- Encloses a gas cartridge and its regulator on a worker's hip, so that nothing snags on them.
- Datum: the upper end of a flat, stiffened back panel, on its middle line. The panel is 66 mm wide at the top and 86 mm at its lower end, 186 mm further down. The shell is sewn to it.
- The contents lie on one axis, which starts 8 mm above the datum and 21 mm off the panel, and leans outward by 10 degrees going down.
- In order: a knob 22 mm across and 14 long; a regulator 26 mm square and 36 long, with a hose outlet 19 mm to one side; a cartridge 40 mm across and 134 long.
- The knob is turned from above. The cartridge is unscrewed by hand from below.
- A bracket carries the weight; the shell takes only knocks.
- 200 a year.

Access from both ends makes this a half tube without a top or a bottom, and the panel closes its flat side. Nylon cloth, 1.5 mm thick, is shaped over a form and trimmed. It gives when the wearer bumps a shelf, and a hard shell would not.

Each of the two long edges has a hem 10 mm wide, turned inward to lie flat on the panel, and is sewn on through it. An edge that ended square on the panel would be 1.5 mm thick, with no cloth to stitch through. Turned outward, the hem would hang over by 8 mm, as the panel is only 2 mm wider than the shell on each side. Between the hems, 42 mm of the panel stay free at the top and 62 mm at the lower end, enough for the bracket, which is 30 mm wide. The seams need a sewing machine's arm inside the shell, so the bracket and regulator go in afterwards, from below.

The shape follows the leaning cartridge. The shell is 62 mm wide and 44 mm deep at the knob, and 82 by 80 mm at the lower end. A straight tube of the larger size would stand out 36 mm further at the waist for nothing.

The section is fuller than an ellipse, so there is room beside the round cartridge, about 13 mm on each side at its axis, where fingers get a grip to unscrew it. On its outer side a few millimetres are enough.

The shell is 186 mm long. The knob's top stands 8 mm out of it, where it can be turned, and the cartridge ends 13 mm inside the lower edge, so that it doesn't strike a bench first.

The model, in CadQuery:

```python
"""Holster shell. Open at both ends: the knob is set from above, the cartridge changed from below.
X runs down the panel's middle line, from 10 above the datum, so the shell starts at X = 10; Z points outward from the panel's face."""

import math
import cadquery as cq

CLOTH_T = 1.5
HOLSTER_HEM = 10  # width of the hem along each long edge, turned inward and sewn to the panel
HOLSTER = [(10, 31, 44, 3), (60, 34, 55, 3), (110, 37, 68, 3), (165, 40, 80, 2.8), (196, 41, 80, 2.6)]  # x, half width, height, n


def section(x, half, z0, z1, n):
    """The outline across X at x: half wide to each side, z0 to z1 high, flat at z0. n: 2 an ellipse, 3 full, 6 nearly square."""
    high = z1 - z0
    turns = [k * math.pi / 400 for k in range(401)]
    rise = [abs(math.sin(t)) ** (2 / n) if 0 < k < 400 else 0 for k, t in enumerate(turns)]
    fine = [cq.Vector(x, half * math.copysign(abs(math.cos(t)) ** (2 / n), math.cos(t)), z0 + high * r) for t, r in zip(turns, rise)]
    run = [0]
    for a, b in zip(fine, fine[1:]):
        run.append(run[-1] + (b - a).Length)
    points = [fine[0]]
    for k in range(1, 12):
        s = run[-1] * k / 12
        i = max(j for j, length in enumerate(run) if length <= s)
        points.append(fine[i] + (fine[i + 1] - fine[i]) * ((s - run[i]) / (run[i + 1] - run[i])))
    points.append(fine[-1])
    ways = [cq.Vector(0, 0, way * run[-1] / 12) for way in (1, -1)]
    arch = cq.Edge.makeSpline(points, tangents=ways, parameters=list(range(13)), scale=False)
    base = cq.Edge.makeLine(cq.Vector(x, -half, z0), cq.Vector(x, half, z0))
    return cq.Wire.assembleEdges([arch, base])


def even(rows, count=20):
    """Rows at even steps, on curves that pass through the given ones and never overshoot them: a loft through uneven sections bulges."""
    steps = [math.hypot(b[0] - a[0], max(abs(v - u) for u, v in zip(a[1:3], b[1:3]))) for a, b in zip(rows, rows[1:])]
    rates = [[(v - u) / h for u, v in zip(a, b)] for a, b, h in zip(rows, rows[1:], steps)]
    slopes = [rates[0], *([2 * p * q / (p + q) if p * q > 0 else 0 for p, q in zip(a, b)] for a, b in zip(rates, rates[1:])), rates[-1]]
    out = []
    for i in range(count):
        s, k = i * sum(steps) / (count - 1), 0
        while k < len(steps) - 1 and s > steps[k]:
            s, k = s - steps[k], k + 1
        t, h = s / steps[k], steps[k]
        out.append([(1 + 2 * t) * (1 - t) ** 2 * a + t * (1 - t) ** 2 * h * p + t * t * (3 - 2 * t) * b + t * t * (t - 1) * h * q for a, b, p, q in zip(rows[k], rows[k + 1], slopes[k], slopes[k + 1])])
    return out


def holster_form(wall=0):
    """The smooth solid through HOLSTER. With wall: the room inside, which runs 1 past the open ends and the flat back."""
    past = 1 if wall else 0
    last = len(HOLSTER) - 1
    rows = []
    for k, (x, half, high, n) in enumerate(HOLSTER):
        a, b = HOLSTER[max(k - 1, 0)], HOLSTER[min(k + 1, last)]
        half -= wall * math.hypot(1, (b[1] - a[1]) / (b[0] - a[0]))
        high -= wall * math.hypot(1, (b[2] - a[2]) / (b[0] - a[0]))
        x += past * ((k == last) - (k == 0))
        rows.append((x, half, high, n))
    return cq.Solid.makeLoft([section(x, half, -past, high, n) for x, half, high, n in even(rows)])


above_hems = cq.Workplane("XY").workplane(offset=CLOTH_T).box(200, 100, 100, centered=(False, True, False))
room = cq.Workplane(obj=holster_form(CLOTH_T)).intersect(above_hems)

shell = (
    cq.Workplane(obj=holster_form())
    .cut(room)  # the room above the hems
    .cut(cq.Workplane(obj=holster_form(HOLSTER_HEM)))  # and between them
)

result = shell
```
